The right shin of a small biped holds the knee's servo and carries the foot; the knee axis runs sideways, the ankle axis fore and aft 41 mm below it, and the datum is the point on the knee axis above the ankle's. The knee servo, 22.8 x 12.4 mm and 18.5 mm deep below its ears, points outward with its ears 9.3 mm outboard; the thigh's plate stands 13 mm inboard, with a 5 mm pin whose 3 mm thick head is to be held, and its crossbar 15.5 mm above. The foot's servo fills 16.4 mm in front to 15.4 mm behind, with a 5 mm pin in front and a horn from 16.4 to 20.9 mm behind; over 30 degrees each way it sweeps 16.1 mm above the ankle axis, and the sole lies 11.5 mm below it. Either joint may stall at 0.18 N m; 400 a year.

The foot rolls inside the shin, and that settles most of the sizes.

- The arch over the foot's servo is 18.7 mm above the ankle, 2.6 mm clear of its sweep.
- The cheeks end 9.7 mm below the ankle, with corners of 10.5 mm radius. At 30 degrees they pass the sole by 0.7 mm. Square corners on a 25 mm wide cheek would reach 14.6 mm down and hit it.
- The crown rises 13.5 mm above the knee and clears the crossbar by 2 mm.

The knee servo slides in from the rear. Inboard of it a 3 mm wall holds the pin's head and stops 0.5 mm short of the thigh.

The rear cheek holds the ankle's horn and hangs from a shoulder 5.2 mm thick and 21.8 mm wide. Stall twists that to about 1.1 MPa.

The shin is printed from PLA filament on its inner side, which puts the fork's outline in the layers and lets the servo's seat open upward.

The model, in FreeCAD:

```python
"""Right shin."""

import math
import FreeCAD as App
import Part
from FreeCAD import Vector

ANKLE_X = 23.5
SHIN = 41  # ankle to knee
CASE_L, CASE_W = 22.8, 12.4
CASE_DOWN = 18.5
CASE_NEAR = 6.1  # shaft to the nearer end
CASE_MID = CASE_NEAR - CASE_L / 2
EAR_PITCH = 27.8
EAR_HOLES = [(CASE_MID + way * EAR_PITCH / 2, 0) for way in (1, -1)]
COLLAR_TOP = 10
LEAD_Z = -15
GAP = 0.5  # between a link and the cheeks of its fork
SEAT_L, SEAT_W, SEAT_PLAY = 23.3, 12.8, 0.3
LINK_BACK = 3  # the wall behind a seat's floor, which holds the pin's head
SEAT_DEPTH = CASE_DOWN + SEAT_PLAY + LINK_BACK  # from the ears to the back of the link
SEAT_HALF = 7.6  # half of a link's thickness across its servo
LEAD_SLOT = (4.6, 3)
PIN_CHEEK, HORN_CHEEK = 4, 4.5
CHEEK_IN = COLLAR_TOP + 2 * GAP
HORN_TOP = CHEEK_IN + HORN_CHEEK
FORK = PIN_CHEEK + GAP + SEAT_DEPTH + HORN_TOP
FORK_INSIDE = (PIN_CHEEK - FORK / 2, FORK / 2 - HORN_CHEEK)
EARS_Y = FORK / 2 - HORN_TOP  # for the servos whose shafts point to the rear
HORN_HUB, HORN_TIP, HORN_REACH, HORN_T = 7, 4, 18, 1.5
HORN_SCREW_AT = 10.8
HORN_PLAY = 0.1  # a side: a push fit for arm and hub
HORN_RIBS, HORN_RIB_W, HORN_BITE = (5, 15), 2, 0.03  # ribs on the recess's flanks pinch the arm at its root and its tip
PRY_NOTCH = (4.6, 4.8)
SPLINE_WAY = (5.6, 3.3)  # groove by which the shaft enters its fork
PIN_BORE = 5.3
PIN_HEAD, PIN_NECK = 8, 6.8  # the octagonal head across its flats, at its rim and at its faces
PIN_LIP, PIN_VEE = 0.4, 1  # from each face of the head to where the V begins, and to the rim
PIN_PROFILE = [(PIN_NECK, 0), (PIN_NECK, -PIN_LIP), (PIN_HEAD, -PIN_VEE), (PIN_HEAD, PIN_VEE - LINK_BACK), (PIN_NECK, PIN_LIP - LINK_BACK), (PIN_NECK, -LINK_BACK)]
PIN_PLAY, PIN_SLOT_L, PIN_DRIVER = 0.1, 20, 3.2  # a side in the slot that leads to the head's seat, its length, and the way for the driver
PIN_WAYS = {"shoulder roll": (-90, -45), "elbow": (-90, -45), "hip": (0, 45), "knee": (0, -45), "ankle": (90, 135)}
LEAD_IN, EDGE_BREAK = 0.3, 0.5
PILOT = 1.6
SMALL_PILOT = 1.1
PILOT_DEPTH = 7
PIN_SCREW, PIN_SCREW_HOLE = (1.4, 12), 1.5
SHIN_W, SHIN_TOP, SHIN_CROWN = 25, 13.5, 3.5
LEG_INNER_X = ANKLE_X - SHIN_W / 2
LEG_EARS_X = LEG_INNER_X + SEAT_DEPTH  # where the ears of the hip and knee servos bear
SHIN_INSTEP, SHIN_FACET = [(-SEAT_HALF, -10), (-14.5, -13), (-19, -18)], -23.5
SHIN_STEP, SHIN_ARCH = -17.1, -22.3
SHIN_OVER, SHIN_END_R = 9.7, 10.5
RIGHTWARD, REARWARD, UP = Vector(1, 0, 0), Vector(0, 1, 0), Vector(0, 0, 1)


def frame(origin, x_dir, z_dir):
    return App.Placement(Vector(*origin), App.Rotation(x_dir, z_dir.cross(x_dir), z_dir, "ZXY"))


def side(x, points):
    """Points on a plane seen from the left side: y across, z up."""
    return [Vector(x, y, z) for y, z in points]


def block(xs, ys, zs):
    """A box between two values on each axis."""
    length, width, height = (abs(b - a) for a, b in (xs, ys, zs))
    return Part.makeBox(length, width, height, Vector(min(xs), min(ys), min(zs)))


def outline(points):
    return Part.makePolygon([*points, points[0]])


def prism(points, way):
    return Part.Face(outline(points)).extrude(way)


def ease_fork(part, *places):
    """A lead-in round the ends of a fork's cheeks, whose inner faces lie at these places along y."""
    rounds = [edge for edge in part.Edges if isinstance(edge.Curve, Part.Circle)]
    return part.makeChamfer(LEAD_IN, [edge for at in places for edge in rounds if abs(edge.CenterOfMass.y - at) < 0.01])


def both_sides(points):
    """A right half outline and its mirror image, as one outline."""
    return [*points, *((-x, y) for x, y in reversed(points))]


def horn_outline(z, play=0.0):
    tip, hub, reach = HORN_TIP / 2 + play, HORN_HUB / 2 - 0.4 + play, HORN_REACH - HORN_TIP / 2
    r = HORN_HUB / 2 + play
    slope = math.atan2(hub - tip, reach)
    root = math.pi / 2 - slope - math.acos(hub * math.cos(slope) / r)  # where the arm's flank leaves the hub
    x, y = r * math.cos(root), r * math.sin(root)
    return Part.Wire([
        Part.makeCircle(r, Vector(0, 0, z), UP, math.degrees(root), 360 - math.degrees(root)),
        Part.makeLine(Vector(x, -y, z), Vector(reach, -tip, z)),
        Part.makeCircle(tip, Vector(reach, 0, z), UP, -90, 90),
        Part.makeLine(Vector(reach, tip, z), Vector(x, y, z)),
    ])


def pin_head():
    """Hangs from z = 0: an octagon whose rim is a V."""
    sections = []
    for across, z in PIN_PROFILE:
        r = across / 2 / math.cos(math.pi / 8)
        angles = [math.radians(22.5 + 45 * i) for i in range(8)]
        sections.append(outline([Vector(r * math.cos(a), r * math.sin(a), z) for a in angles]))
    return Part.makeLoft(sections, True, True)


def pin_seat(slot_way, screw_way):
    """What a link's back wall gives up for its pin, below z = 0: the head's seat, the slot that leads to it, the driver's way and the screw's pilot"""
    wall, turn = [(across / 2 + PIN_PLAY, z) for across, z in reversed([(PIN_NECK, SEAT_PLAY), *PIN_PROFILE[1:]])], math.copysign(1, slot_way - screw_way)
    slot = prism(side(0, both_sides(wall)), RIGHTWARD * PIN_SLOT_L)
    driver = prism([
        Vector(PIN_NECK / 2, -turn * PIN_DRIVER / 2, SEAT_PLAY),
        Vector(PIN_SLOT_L, -turn * PIN_DRIVER / 2, SEAT_PLAY),
        Vector(PIN_SLOT_L, turn * PIN_SLOT_L, SEAT_PLAY),
        Vector(PIN_NECK / 2, turn * PIN_NECK / 2, SEAT_PLAY),
    ], UP * -(LINK_BACK + SEAT_PLAY))
    pilot = Part.makeCylinder(SMALL_PILOT / 2, PIN_SCREW[1] + GAP, PIN_SCREW_AT, RIGHTWARD * -1)
    lead = Part.makeCylinder(PIN_SCREW_HOLE / 2, (PIN_HEAD + PIN_NECK) / 2 + LEAD_IN, PIN_SCREW_AT, RIGHTWARD * -1)  # leads the screw's point in
    cuts = [slot.rotated(Vector(), UP, slot_way)]
    cuts += [shape.rotated(Vector(), UP, screw_way) for shape in (driver, pilot, lead)]
    return pin_head().multiFuse(cuts).removeSplitter()


def servo_seat(open_side, lead_way, pin):
    """What a link gives up for its servo, in the servo's coordinates: the pocket, open to one side, the lead's slot, the pilots, and the seat of the named joint's pin."""
    ends, floor, out = (CASE_MID - SEAT_L / 2, CASE_MID + SEAT_L / 2), -CASE_DOWN - SEAT_PLAY, open_side * CASE_W
    back = -open_side * SEAT_W / 2
    pocket = block(ends, (back, out), (floor, 1))
    rims = []
    for z, play in ((0, LEAD_IN), (-LEAD_IN, 0)):
        x1, x2 = ends[0] - play, ends[1] + play
        y1, y2 = min(back, out) - play, max(back, out) + play
        rims.append(outline([Vector(x1, y1, z), Vector(x2, y1, z), Vector(x2, y2, z), Vector(x1, y2, z)]))
    cuts = [Part.makeLoft(rims, True, True)]
    cuts.append(block((CASE_NEAR, CASE_NEAR + lead_way), (-open_side * LEAD_SLOT[0] / 2, out), (LEAD_Z - LEAD_SLOT[1] / 2, LEAD_Z + LEAD_SLOT[1] / 2)))
    for x, y in EAR_HOLES:
        cuts.append(Part.makeCylinder(PILOT / 2, PILOT_DEPTH, Vector(x, y, -PILOT_DEPTH)))
    cuts.append(pin_seat(*PIN_WAYS[pin]).translated(Vector(0, 0, floor)))
    return pocket.multiFuse(cuts).removeSplitter()


def horn_seat(entry, notch=1):
    """What a cheek gives up for its horn, in the horn's coordinates: recess, hub hole, pilots, pry notch and the groove for the shaft.

    The ribs carry the torque without play (18 N and 8 MPa each at stall); the screw only keeps the arm down."""
    floor = HORN_TOP - HORN_T
    recess = Part.Face(horn_outline(floor, HORN_PLAY)).extrude(UP * HORN_T)
    for at in HORN_RIBS:
        recess = recess.cut(block((at - HORN_RIB_W / 2, at + HORN_RIB_W / 2), (-HORN_HUB / 2, HORN_HUB / 2), (floor, HORN_TOP)))
    arm = Part.Face(horn_outline(floor, -HORN_BITE)).extrude(UP * HORN_T)
    pry = block((HORN_SCREW_AT - PRY_NOTCH[0] / 2, HORN_SCREW_AT + PRY_NOTCH[0] / 2), (0, notch * PRY_NOTCH[1]), (floor, HORN_TOP))
    rim = Part.makeLoft([horn_outline(HORN_TOP - LEAD_IN - HORN_PLAY, -HORN_PLAY), horn_outline(HORN_TOP, LEAD_IN)], True, True)
    hub = Part.makeCylinder(HORN_HUB / 2 + HORN_PLAY, HORN_CHEEK, Vector(0, 0, CHEEK_IN))
    pilot = Part.makeCylinder(SMALL_PILOT / 2, HORN_CHEEK, Vector(HORN_SCREW_AT, 0, CHEEK_IN))
    groove = block((0, CASE_L), (-SPLINE_WAY[0] / 2, SPLINE_WAY[0] / 2), (CHEEK_IN, CHEEK_IN + SPLINE_WAY[1])).rotated(Vector(), UP, entry)
    return recess.multiFuse([arm, pry, rim, hub, pilot, groove]).removeSplitter()


def pin_bore(cheek=PIN_CHEEK):
    """The bearing hole in the other cheek, with a lead-in at each end, in the servo's coordinates."""
    inner, r = -SEAT_DEPTH - GAP, PIN_BORE / 2
    points = [(0, inner), (0, inner - cheek), (r + LEAD_IN, inner - cheek), (r, inner - cheek + LEAD_IN), (r, inner - LEAD_IN), (r + LEAD_IN, inner)]
    return Part.Face(outline([Vector(x, 0, z) for x, z in points])).revolve(Vector(), UP, 360)


PIN_SCREW_AT = Vector(PIN_NECK / 2, 0, -LINK_BACK / 2)  # on a pivot pin


def make_left_shin():
    """Holds the knee servo, and forks fore and aft round the foot's servo; x = 0 is the ankle's axis."""
    ears, end = LEG_EARS_X - ANKLE_X, -SHIN - SHIN_OVER
    crown = side(-SHIN_W / 2, [(SEAT_HALF, SHIN_TOP - SHIN_CROWN), (0, SHIN_TOP), (-SEAT_HALF, SHIN_TOP - SHIN_CROWN)])
    instep = side(-SHIN_W / 2, SHIN_INSTEP)
    fork = side(-SHIN_W / 2, [SHIN_INSTEP[-1], (-FORK / 2, SHIN_FACET), (-FORK / 2, end), (FORK_INSIDE[0], end), (FORK_INSIDE[0], SHIN_ARCH), (FORK_INSIDE[1], SHIN_ARCH),
                              (FORK_INSIDE[1], end), (FORK / 2, end), (FORK / 2, SHIN_STEP), (SEAT_HALF, SHIN_STEP), (SEAT_HALF, SHIN_TOP - SHIN_CROWN)])
    profile = Part.Wire([
        Part.Arc(*crown).toShape(),
        Part.makeLine(crown[-1], instep[0]),
        Part.Arc(*instep).toShape(),
        *Part.makePolygon(fork).Edges,
    ])
    part = Part.Face(profile).extrude(RIGHTWARD * SHIN_W)
    corners = [edge for edge in part.Edges if abs(edge.CenterOfMass.z - end) < 0.01 and abs(abs(edge.CenterOfMass.x) - SHIN_W / 2) < 0.01]
    part = part.makeFillet(SHIN_END_R, corners)
    part = ease_fork(part, *FORK_INSIDE)
    fronts = [face for face in part.Faces
              if face.normalAt(face.ParameterRange[0], face.ParameterRange[2]).y < -0.1 and face.CenterOfMass.y < -SEAT_HALF - 1]  # instep, facet and front cheek
    part = part.makeChamfer(EDGE_BREAK, [edge for face in fronts for edge in face.Edges
                                         if edge.CenterOfMass.z < SHIN_FACET - 1 or abs(edge.CenterOfMass.x) > SHIN_W / 4])
    part = part.cut(block((ears, SHIN_W / 2), (-SEAT_HALF, FORK_INSIDE[1]), (SHIN_ARCH, SHIN_TOP + 1)))  # the servo's ears slide in here from the rear
    knee = frame((ears, 0, 0), UP, RIGHTWARD)
    part = part.cut(servo_seat(-1, CASE_W, pin="knee").transformed(knee.toMatrix()))
    ankle = frame((0, EARS_Y, -SHIN), UP, REARWARD)
    part = part.cut(horn_seat(entry=180).transformed(ankle.toMatrix()))
    part = part.cut(pin_bore().transformed(ankle.toMatrix()))
    return part.removeSplitter()


part = make_left_shin()

result = part.mirror(Vector(0, 0, 0), RIGHTWARD)
Part.show(result)
```
